Under a harvester head's saw box a guard must take stones, stumps and the 1,450 kg machine being set down. Origin is the saw sprocket's axis; x runs along the parked bar, y away from the tree. Six rubber mounts, 70 mm across with M10 sockets, hold the guard 35 mm below the box floor, at (40, -58), (338, 16), (595, 16), (-80, 80), (255, 140) and (620, 140). Three 50 mm steel pegs stand on it at (60, 115), (376, 90) and (720, 90), and meet the floor after 8 mm of travel. Spanners must reach the sprocket's screw at the origin and the bar's at (84, 0) and (126, 0). The box's back wall is at y = 200. A 650 mm stem may stand with its centre at (305, -398). We build 150 heads yearly.

The guard slides over ground and stumps, so its underside has to be smooth and it must come off when bent. It is a flat 10 mm plate of S355, laser cut. The mounts' M10 screws are countersunk from below; the heads take under 6 mm of the thickness.

Between the pegs, the hard case is the whole head on one stone midway between two of them, 344 mm apart. Spread over the plate's 272 mm width, 14.2 kN × 344 / 4 over 272 × 10² / 6 gives 270 MPa, below yield. A stone under the tree-side edge, away from the pegs, can still bend it. With only the three pegs, so could one under the sprocket end, 200 mm beyond the nearest: 14.2 kN × 200 over 310 × 10² / 6 gives 550 MPa, well above yield, with the rubber's help left out. So a fourth peg like the others is asked of the designer of the pegs and the box floor, at (-100, 10), with a 36 mm hole in the floor for its neck. It leaves 67 mm of that end beyond its centre, and 14.2 kN × 67 over 270 × 10² / 6 gives 210 MPa, below yield. That end relies on this peg. The model draws only the plate, which needs no holes for the pegs: they are welded on top.

The outline reaches 2 mm past the back wall, so the wall's lower edge is covered. On the tree side it stops 70 mm from the bar's line, about 3 mm clear of the stem, and bulges only round the sprocket. Holes of 44 and 30 mm admit the spanners.

The part in CadQuery (millimetres):

```python
"""Bottom guard. z = 0 is its underside; the origin lies 40 mm behind the sprocket's axis, so each y here is 40 less than in the brief."""

import math
import cadquery as cq

BOX_HALF = 160
FLOOR_EDGE = -104
FLOOR_KINK = 770
FACET = 36
GUARD_T = 10
GUARD_MOUNTS = [(40, -98), (338, -24), (595, -24), (-80, 40), (255, 100), (620, 100)]
SAW_V = -40
BAR_BOLTS = [(84, 0), (126, 0)]


def polar(r, angle, about=(0, 0)):
    return (about[0] + r * math.cos(math.radians(angle)), about[1] + r * math.sin(math.radians(angle)))


# The guard's rim stands 2 mm outside the box
RIM_HALF = BOX_HALF + 2
NOSE = [polar(RIM_HALF / math.cos(math.radians(FACET / 2)), 90 + FACET / 2 + FACET * k) for k in range(3)]

# Corners (x, y, radius)
corners = [
    (FLOOR_KINK + 15, RIM_HALF, 25),
    *((x, y, 60) for x, y in NOSE),
    (-118, -140, 50),
    (20, -165, 60),
    (150, FLOOR_EDGE - 6, 80),
    (FLOOR_KINK + 15, FLOOR_EDGE - 6, 25),
]

part = cq.Workplane("XY").polyline([(x, y) for x, y, r in corners]).close().extrude(GUARD_T)
for x, y, r in corners:
    part = part.edges(cq.selectors.NearestToPointSelector((x, y, GUARD_T / 2))).fillet(r)

# The ways to the sprocket's screw and the bar's
part = part.faces(">Z").workplane(origin=(0, 0, 0)).pushPoints([(0, SAW_V)]).hole(44)
part = (
    part.faces(">Z")
    .workplane(origin=(0, 0, 0))
    .pushPoints([(x, SAW_V + y) for x, y in BAR_BOLTS])
    .hole(30)
)

# Mounting screws, countersunk from the underside, where the workplane's y is reversed
part = (
    part.faces("<Z")
    .workplane(origin=(0, 0, 0))
    .pushPoints([(u, -v) for u, v in GUARD_MOUNTS])
    .cskHole(11, 22.4, 90)
)

result = part
```
